Workpieces and fixtures are clamped to this plate on a rotary table: its face is 125 mm across, with four T-slots of 12 mm and a 30 H7 centre bore to suit existing fixtures. It sits on a spindle nose of 90 mm diameter with a 50 mm spigot, 3 mm high, and four M8 threads, 11.5 mm deep, on a 70 mm circle; the face may lie up to 30 mm above that nose. It takes 4 kN of thrust and weight and 140 N m of torque in flood coolant, and the operator must be able to read its angle against a fixed pointer at the rim; 300 a year.

Fixtures slide and knock on this face, so it is 42CrMo4, turned, slotted, nitrided and ground.

The T-slots set the thickness. They are 20 mm deep, with a 19 x 8 mm room below a 12 mm throat, and 26.5 mm overall leaves a 6.5 mm floor. Where the slots' inner ends reach over the spigot recess, the floor thins to 3 mm; that is the weakest spot. The slots run out through the rim, so T-nuts slide in and chips wash out.

The four M8 screws stand midway between the slots, about 9 mm of steel away, with heads sunk 16 mm. At 20 kN each and a friction of 0.12, they hold 4 x 20 x 0.12 x 35 = 336 N m, well over the 140 asked.

The recess is 3.5 mm deep, so the plate seats on the nose and not on the spigot's end. The rim carries 72 lines, one every 5 degrees, alternately long and short. With lines alone every tenth degree would look alike and the operator could not read the angle, so figures 3 mm high stand above them, every 30 degrees from 0 to 330. The 0 is midway between two slots, at the pointer when the table stands at zero, and all the figures miss the slots' mouths by over 3 mm. Every figure stands over a long line, and the long lines mark the tens. The figures rise to the right, so the reading grows as the table turns clockwise, seen from above. They are made of straight strokes, cut 0.2 to 0.3 mm deep before nitriding.

CAD program (CadQuery, mm):

```python
"""Faceplate."""

import cadquery as cq

CLEAR = {3: 3.4, 4: 4.5, 5: 5.5, 6: 6.6, 8: 9, 10: 11, 12: 13.5}
HEAD = {3: 5.5, 4: 7, 5: 8.5, 6: 10, 8: 13, 10: 16, 12: 18}
BREAK = 0.4  # chamfer of cut edges that a hand meets
FACE_D = 125
FACE_T = 26.5
FACE_BORE = 30
SLOT_START, SLOT_W, SLOT_ROOM, SLOT_HIGH, SLOT_FLOOR = 31.5, 12, 19, 8, 20  # T-slot 12
TICKS, TICK_R, TICK_L = 72, FACE_D / 2 + 0.2, (3, 4.5)
ZERO, FIGURE_STEP = 225, 30  # degrees; the 0 is midway between two slots, at the pointer
FIGURE_W, FIGURE_H, FIGURE_Z, FIGURE_DEEP = 1.8, 3, 7, 0.3  # a digit's width and height, the level of its middle, its depth
DIGIT_PITCH, STROKE = 2.5, 0.4
DIGITS = ("abcdef", "bc", "abdeg", "abcdg", "bcfg", "acdfg", "acdefg", "abc", "abcdefg", "abcdfg")  # strokes of 0 to 9
SPIGOT_H = 3
SPIGOT = 50

recess = SPIGOT / 2
plate = (
    cq.Workplane("XZ")
    .polyline([
        (recess, 0),
        (FACE_D / 2 - BREAK, 0),
        (FACE_D / 2, BREAK),
        (FACE_D / 2, FACE_T - 0.5),
        (FACE_D / 2 - 0.5, FACE_T),
        (FACE_BORE / 2 + 0.5, FACE_T),
        (FACE_BORE / 2, FACE_T - 0.5),
        (FACE_BORE / 2, SPIGOT_H + 0.5),
        (recess, SPIGOT_H + 0.5),
    ])
    .close()
    .revolve(360, (0, 0, 0), (0, 1, 0))
)

for width, height in ((SLOT_W, SLOT_FLOOR), (SLOT_ROOM, SLOT_HIGH)):
    slots = (
        cq.Workplane("XY", origin=(0, 0, FACE_T - SLOT_FLOOR))
        .polarArray(SLOT_START + FACE_D / 4, 0, 360, 4)
        .slot2D(FACE_D / 2 + width, width)
        .extrude(height)
    )
    plate = plate.cut(slots)

for k, length in enumerate(TICK_L):
    ticks = (
        cq.Workplane("XY")
        .polarArray(TICK_R, 360 * k / TICKS, 360, TICKS // 2)
        .circle(0.5)
        .extrude(length)
    )
    plate = plate.cut(ticks)

side, rise = (FIGURE_W - STROKE) / 2, (FIGURE_H - STROKE) / 2
strokes = {  # middle, width and height of each stroke, seen from outside the rim
    "a": (0, rise, FIGURE_W, STROKE),
    "b": (side, rise / 2, STROKE, rise + STROKE),
    "c": (side, -rise / 2, STROKE, rise + STROKE),
    "d": (0, -rise, FIGURE_W, STROKE),
    "e": (-side, -rise / 2, STROKE, rise + STROKE),
    "f": (-side, rise / 2, STROKE, rise + STROKE),
    "g": (0, 0, FIGURE_W, STROKE),
}
for value in range(0, 360, FIGURE_STEP):
    figure = cq.Workplane("YZ")
    for k, digit in enumerate(str(value)):
        middle = (k - (len(str(value)) - 1) / 2) * DIGIT_PITCH
        for name in DIGITS[int(digit)]:
            y, z, width, height = strokes[name]
            figure.add(
                cq.Workplane("YZ", origin=(FACE_D / 2 - FIGURE_DEEP, middle + y, FIGURE_Z + z))
                .box(width, height, 1, centered=(True, True, False))
            )
    plate = plate.cut(figure.combine().rotate((0, 0, 0), (0, 0, 1), ZERO + value))

plate = (
    plate.faces(">Z")
    .workplane(origin=(0, 0, 0))
    .polarArray(70 / 2, 45, 360, 4)
    .cboreHole(CLEAR[8], HEAD[8] + 1, 16)
)

result = plate
```
